- The running surface of a small load roller. It must spare painted and coated factory floors.
- Datum: one end face of the steel core, which is 76 mm in diameter, 90 mm wide, phosphated and primed.
- The finished roller is 90 mm in diameter.
- Steel plates stand 2 mm from each end of the core. The tread must not rub on them when it bulges.
- Load: 6.1 kN per roller, sometimes standing for hours, rolling at up to 7 m/min. It is dragged sideways when the vehicle turns.
- Swarf, dust, coolant and oil.
- Made for 3,200 rollers a year.

Oil, swarf and a soft touch on the floor call for polyurethane. At 3,200 a year a mould pays, so the tread is TPU injected round its primed core. It is bonded as it forms, with nothing to press or glue later.

The two diameters leave it 7 mm thick. A thin layer on steel keeps its shape under a standing load better than a thick one.

Under load the material bulges at the ends, where the plates are only 2 mm away. Each end face therefore slopes back by 0.5 mm from core to rim. The rim's edges have a 3 mm radius, because a sharp edge would tear first when the roller is dragged sideways.

That leaves about 83 mm of flat width, or 6.1 kN / 83 mm = 74 N/mm. Flat spots after long standing, and the bond under side drag, are still to be tested.

CAD program (build123d, mm):

```python
"""Follower tread."""

from build123d import *

ROLLER_W = 90
TREAD_EDGE = 3
TREAD_TAPER = 0.5
WHEEL_D = 90
WHEEL_CORE_D = 76


def turned(outline):
    """A body of revolution about z through (diameter, z) corners."""
    with BuildPart() as body:
        with BuildSketch(Plane.XZ):
            Polygon(*[(d / 2, z) for d, z in outline], align=None)
        revolve(axis=Axis.Z)
    return body.part


def rims(body, d):
    """The circular edges of one diameter, from the bottom up."""
    return body.edges().filter_by(GeomType.CIRCLE).filter_by(lambda edge: abs(edge.radius - d / 2) < 0.001).sort_by(Axis.Z)


core = WHEEL_CORE_D
outside = WHEEL_D

with BuildPart() as tread:
    add(turned([(core, 0), (outside, TREAD_TAPER), (outside, ROLLER_W - TREAD_TAPER), (core, ROLLER_W)]))
    fillet(rims(tread, outside), TREAD_EDGE)

result = tread.part
```
